Users must be able to read an air cylinder's type and pressure limit on its body for as long as it is in service.

- Place: the port side of an anodised aluminium barrel, 30 mm long between two caps, with a flat about 34 mm wide. The barrel's face lies 0.25 mm below the caps' faces.
- Must not stand out past the caps.
- Oil mist, wiping, −20 to 80 °C.
- 1,500 a year.

Self-adhesive PET film suits oil and this temperature range, and die cutting gives any outline from the roll. The label is a clear rectangle of 16 × 20 mm, which fits the 30 mm of barrel between the caps with room to place it by hand.

At 0.1 mm thick it stays below the caps' faces, so a surface that slides along the body doesn't catch its edge. The corners are rounded to 1 mm, because sharp ones lift first when the body is wiped. The film is blank as cut, so the print is still to be drawn up, and the adhesive's hold in oil at 80 °C is to be tested.

The part in CadQuery (millimetres):

```python
"""Rating label."""

import cadquery as cq

LABEL = (16, 20, 0.1, 1)


def film(width, height, thickness, corner):
    return (
        cq.Workplane("XY")
        .rect(width, height)
        .extrude(thickness)
        .edges("|Z")
        .fillet(corner)
    )


result = film(*LABEL)
```
